This soft body curls a robot thumb by 120° under 180 kPa of air (relief 200) and straightens it when vented. It encloses parts assembled beforehand. Datum: root-face centre, z to the tip, y palmward.

- Slit fabric sleeve: back R8.85, z 1 to 59; uncut strip at y 5.8.
- Rubber light guides, 3 mm square: (±3.35, −4.65) turned 45°, (±5.85, 0.35), (±6.5, 6.4). Ends 3.8 square, z 1 to 7; 3.8 mm diode flanges behind.
- Hard plates: z −1.5 to 0 with a 6.5 hole, 7 to 10, and 55 to 58. The second has a hub back to z 1, bore 4.
- Air tube, 2.5 × 1: arrives from behind, stops at z 7, is bonded and tied.
- Socket: 10 deep, 18.1 wide, back R9.05, flat at y 9.05.
- Soft fingertip joins at z 59.

Five a year.

The body must stretch a long way at low pressure, so I take a very soft silicone, about Shore 00-30, poured straight round the inserts in a printed mould. Silicone this soft cures with platinum, which residues in printed resin and amines in epoxy can stop. So mould and plates are washed, fully post-cured and coated before the pour, and the epoxy on pins and diode leads is left to cure fully. A dab of the silicone must first set without tack on mould, plates and a cured drop of that epoxy; otherwise the tube's seat in the hub may stay sticky and leak. The section follows the socket with 0.05 mm of play: R9 back, flat palm face, R1 corners. Between the sleeve's bands the silicone stands 0.15 mm proud.

A wire leaves a 1 mm bore. It ends blind and round at z 52, 3 mm short of the end plate. The 8.7 mm between the middle guides gives it room to swell.

Behind the root a spigot, 9 mm across and 10 long, gives the tube length to bond in and the tie something to grip. Inside the hub the seat is cast at 2 mm. The 2.5 mm tube squeezes that lining from 1 mm to 0.75, and stops on a shoulder at z 7. There the hub keeps the silicone from swelling away from the tube. The tube's thrust is only 0.2 × 4.9 = 1 N.

CAD program (CadQuery, mm):

```python
"""Thumb actuator."""

import math
import cadquery as cq

DIGIT_D = 18
DIGIT_R = DIGIT_D / 2
DIGIT_CORNER = 1
BORE_D = 1
BORE_SHORT = 7  # the bore ends blind so far before the sleeve does
ROOT_L = 14  # length before the first slit
SEAM_H = 0.15
SEAM_SLIT = 2  # the mould's seam runs round the body, so many bands beyond the first slit
SPIGOT_D, SPIGOT_L = 9, 10
BANDS = {"Thumb": 15, "Index": 17, "Middle": 22, "Ring": 19, "Little": 13}
FABRIC_T = 0.5
BAND_PITCH, BAND_W = 3, 2.4
SLIT_W = BAND_PITCH - BAND_W
BAND_SUNK = 0.15  # the silicone stands this far proud between the bands
SLEEVE_R = DIGIT_R - BAND_SUNK
SPINE_W, SPINE_Y = 4.5, 5.8  # from fold to fold of the uncut strip, and its face toward the palm
LAP_GAP = 0.04  # the end of each band laps 5.4 behind the strip, and is sealed to it there
LAP_DROP = FABRIC_T + LAP_GAP
SLEEVE_SLOPE = 30  # of the flanks, which pass between the middle and the bottom waveguide
SLEEVE_FOLD_R = 0.75  # inside
LAP_X = SPINE_W / 2 + LAP_DROP / math.tan(math.radians(SLEEVE_SLOPE))  # the strip's free edge
CUFF_Z = 1  # the unslit cuff runs the whole depth of the socket
LENGTH = {name: ROOT_L + bands * BAND_PITCH for name, bands in BANDS.items()}
SLITS = {name: bands - 1 for name, bands in BANDS.items()}  # the last two bands are one, round the end plate
GUIDES = {"top": (3.35, -4.65, 45), "middle": (5.85, 0.35, 0), "bottom": (6.5, 6.4, 0)}
GUIDE_W = 3
END_W, END_L, END_CORNER = 3.8, 6, 1.7  # enlarged ends
BULKHEAD_T = 3
BULKHEAD_SKIN = 1
KEY_D, KEY_R, KEYS = 1.5, 3, 6  # holes through which the silicone keys, in the end plate
ROOT_KEYS = ((0, -4.1), (6.1, -2.7), (-6.1, -2.7))  # and in the root plate
GLAND_D, GLAND_BORE, GLAND_LIP, GLAND_FLARE = 5.6, 4, 1, 0.5  # the root plate's hub, which the silicone lines; the lip at its foot backs the lining
BACKING_T, BACKING_PLAY, NECK_D = 1.5, 0.3, 6.5  # thickness; play in the way behind the socket; hole for the spigot's neck
POSTS, POST_D = ((0, -6.5), (3.3, 2.9), (-3.3, 2.9)), 2  # their pins are glued in the root plate
FINE_LEAD_IN = 0.3
FLANGE_D = 3.8
FLANGE_T = 1
ROOT_PLATE_Z = FLANGE_T + END_L
TUBE_D = 2.5
TUBE_Z = ROOT_PLATE_Z  # its mouth lies in the gland, 7 behind the first slit, where the bore swells only to 1.2
TUBE_SEAT, TUBE_RAMP = 2, 1  # the gland's lining as cast, which the tube squeezes by a quarter, and its lead-in
TUBE_PLAY = 0.1  # for silicone adhesive, in the spigot
LEDGE_BACK = 0.5  # shoulder behind each digit


def fillet_polyline(path, points, radius):
    """Carries the path on from the first point to the last, with rounded corners."""
    points = [cq.Vector(*point) for point in points]
    for before, corner, after in zip(points, points[1:], points[2:]):
        back, onward = (before - corner).normalized(), (after - corner).normalized()
        reach = radius / math.tan(back.getAngle(onward) / 2)
        start, end = corner + back * reach, corner + onward * reach
        path = path.lineTo(start.x, start.y).tangentArcPoint((end.x, end.y), relative=False)
    return path.lineTo(points[-1].x, points[-1].y)


def digit_section(grow=0.0):
    """Round back, flat palm face."""
    r = DIGIT_R + grow
    path = cq.Workplane("XY").moveTo(-r, 0).threePointArc((0, -r), (r, 0))
    return fillet_polyline(path, [(r, 0), (r, r), (-r, r), (-r, 0)], DIGIT_CORNER + grow).close()


def sleeve_side(inset=0.0, drop=0.0):
    """One side of the sleeve, so far under its outer face: from the round back to the flank, and up this to a flat that lies drop behind the strip."""
    slope, r = math.radians(SLEEVE_SLOPE), SLEEVE_R - inset
    x, y = SPINE_W / 2 + (SLEEVE_FOLD_R + FABRIC_T - inset) * math.tan(slope / 2), SPINE_Y - inset
    return [(r, 0), (r, y - (r - x) * math.tan(slope)), (x + drop / math.tan(slope), y - drop)]


def mirrored(points):
    return [(-x, y) for x, y in reversed(points)]


def sleeve_section(inset=0.0, drop=0.0):
    """What the sleeve's outer face encloses, or with FABRIC_T and LAP_DROP its inner face."""
    side, r = sleeve_side(inset, drop), SLEEVE_R - inset
    path = cq.Workplane("XY").moveTo(-r, 0).threePointArc((0, -r), (r, 0))
    return fillet_polyline(path, side + mirrored(side), SLEEVE_FOLD_R + FABRIC_T - inset).close()


def hoop_section():
    """The rolled fabric: from the strip's free edge once round to the end of a band."""
    r, fold = SLEEVE_R, SLEEVE_FOLD_R + FABRIC_T
    free_edge, band_end = (-LAP_X, SPINE_Y), (SPINE_W / 2, SPINE_Y - LAP_DROP)
    first, last = sleeve_side(), mirrored(sleeve_side(0, LAP_DROP))
    hoop = cq.Workplane("XY").moveTo(*free_edge)
    hoop = fillet_polyline(hoop, [free_edge, *reversed(first)], fold)
    hoop = hoop.threePointArc((0, -r), (-r, 0))
    hoop = fillet_polyline(hoop, [*reversed(last), band_end], fold)

    r, fold = SLEEVE_R - FABRIC_T, SLEEVE_FOLD_R
    free_edge, band_end = (-LAP_X, SPINE_Y - FABRIC_T), (SPINE_W / 2, SPINE_Y - LAP_DROP - FABRIC_T)
    first, last = sleeve_side(FABRIC_T), mirrored(sleeve_side(FABRIC_T, LAP_DROP))
    hoop = hoop.lineTo(*band_end)
    hoop = fillet_polyline(hoop, [band_end, *last], fold)
    hoop = hoop.threePointArc((0, -r), (r, 0))
    return fillet_polyline(hoop, [*first, free_edge], fold).close()


def lap_section(depth):
    """The strip, and so much of what lies behind it."""
    return (
        cq.Workplane("XY")
        .moveTo((SPINE_W / 2 - LAP_X) / 2, SPINE_Y - depth / 2)
        .rect(LAP_X + SPINE_W / 2, depth)
    )


def slits(name):
    """The gaps between the bands; they spare the strip."""
    gap = (
        cq.Workplane("XY")
        .rect(2 * DIGIT_D, 2 * DIGIT_D)
        .extrude(SLIT_W)
        .cut(lap_section(FABRIC_T).extrude(SLIT_W))
        .solids()
        .val()
    )
    gaps = [gap.moved(cq.Location((0, 0, ROOT_L + k * BAND_PITCH))) for k in range(SLITS[name])]
    return cq.Workplane(obj=cq.Compound.makeCompound(gaps))


def leg_place(kind, side):
    """The LED's leg (side 1) or the photodiode's (side -1)."""
    x, y, turn = GUIDES[kind]
    return cq.Location((side * x, y, 0), (0, 0, 1), side * turn)


def leg_section(kind, width):
    """A square in each leg."""
    return cq.Sketch().push([leg_place(kind, side) for side in (1, -1)]).rect(width, width).reset()


def guide_body(kind, name):
    """The legs of a waveguide, with their enlarged ends."""
    ends = leg_section(kind, END_W).vertices().fillet(END_CORNER).reset()
    return (
        cq.Workplane("XY")
        .placeSketch(leg_section(kind, GUIDE_W))
        .extrude(LENGTH[name] - FLANGE_T)
        .union(cq.Workplane("XY").placeSketch(ends).extrude(END_L))
        .translate((0, 0, FLANGE_T))
    )


def sleeve_room(name):
    """The sleeve, and the shallow grooves above its bands on the back and sides."""
    side = sleeve_section().edges("|Y").val().Length()
    length = LENGTH[name] - CUFF_Z
    return (
        cq.Workplane("XY")
        .moveTo(0, side + 2 * FABRIC_T - DIGIT_D / 2)
        .rect(DIGIT_D + 2, DIGIT_D)
        .extrude(length)
        .cut(sleeve_section(FABRIC_T, LAP_DROP).extrude(length))
        .union(hoop_section().extrude(length))
        .union(lap_section(FABRIC_T + LAP_DROP).extrude(length))
        .translate((0, 0, CUFF_Z))
        .cut(slits(name))
    )


def end_blank():
    """A plate that fills the sleeve."""
    return (
        sleeve_section(FABRIC_T)
        .extrude(BULKHEAD_T)
        .faces(">Z")
        .workplane()
        .polarArray(KEY_R, 0, 360, KEYS)
        .hole(KEY_D)
    )


def root_blank():
    """A plate that fills the sleeve, with the gland behind it."""
    plate = (
        sleeve_section(FABRIC_T)
        .extrude(BULKHEAD_T)
        .union(cq.Workplane("XY").circle(GLAND_D / 2).extrude(-END_L))
        .faces(">Z")
        .workplane()
        .cboreHole(TUBE_D + TUBE_PLAY, GLAND_BORE, BULKHEAD_T + END_L - GLAND_LIP)
    )
    plate = plate.faces(">Z").edges(cq.selectors.NearestToPointSelector((0, 0, BULKHEAD_T))).fillet(GLAND_FLARE)
    plate = plate.faces("<Z").edges(cq.selectors.RadiusNthSelector(0)).chamfer(FINE_LEAD_IN)
    return plate.faces(">Z").workplane(origin=(0, 0, 0)).pushPoints(ROOT_KEYS).hole(KEY_D)


def make_diode_plate():
    """It backs the flanges of a digit's six diodes. Three posts take the pull of the plugs, 2 N each, to the root plate."""
    return (
        cq.Workplane("XY")
        .circle(DIGIT_R - LEDGE_BACK - BACKING_PLAY)
        .circle(NECK_D / 2)
        .extrude(-BACKING_T)
        .union(cq.Workplane("XY").pushPoints(POSTS).circle(POST_D / 2).extrude(ROOT_PLATE_Z))
    )


def air_bore(name):
    """What the core wire and its ferrule leave: the tube's way through the spigot, its seat with a shoulder to stop on, and the blind bore with a round end."""
    r, seat, way, lip, end = BORE_D / 2, TUBE_SEAT / 2, (TUBE_D + TUBE_PLAY) / 2, FLANGE_T + GLAND_LIP, LENGTH[name] - BORE_SHORT
    return (
        cq.Workplane("XZ")
        .moveTo(0, end)
        .lineTo(0, -SPIGOT_L)
        .lineTo(way, -SPIGOT_L)
        .lineTo(way, lip)
        .lineTo(seat, lip + TUBE_RAMP)
        .lineTo(seat, TUBE_Z)
        .lineTo(r, TUBE_Z)
        .lineTo(r, end - r)
        .threePointArc((r * math.sqrt(0.5), end - r + r * math.sqrt(0.5)), (0, end))
        .close()
        .revolve(360, (0, 0), (0, 1))
    )


def digit_blank(name):
    seam = digit_section(SEAM_H).extrude(SLIT_W).translate((0, 0, ROOT_L + SEAM_SLIT * BAND_PITCH))
    spigot = cq.Workplane("XY").circle(SPIGOT_D / 2).extrude(-SPIGOT_L)
    return digit_section().extrude(LENGTH[name]).union(seam).union(spigot)


def make_actuator(name):
    """Soft silicone, cast round the sleeve with its plates, the legs of three waveguides with their diodes, and a wire."""
    diodes = [(side * x, y) for x, y, _ in GUIDES.values() for side in (1, -1)]
    digit = (
        digit_blank(name)
        .cut(air_bore(name))
        .cut(cq.Workplane("XY").pushPoints(diodes).circle(FLANGE_D / 2).extrude(FLANGE_T))
    )
    for kind in GUIDES:
        digit = digit.cut(guide_body(kind, name))
    return (
        digit
        .cut(root_blank().translate((0, 0, ROOT_PLATE_Z)))  # on the shoulders of the waveguides
        .cut(make_diode_plate())
        .cut(end_blank().translate((0, 0, LENGTH[name] - BULKHEAD_SKIN - BULKHEAD_T)))
        .cut(sleeve_room(name))
    )


result = make_actuator("Thumb")
```
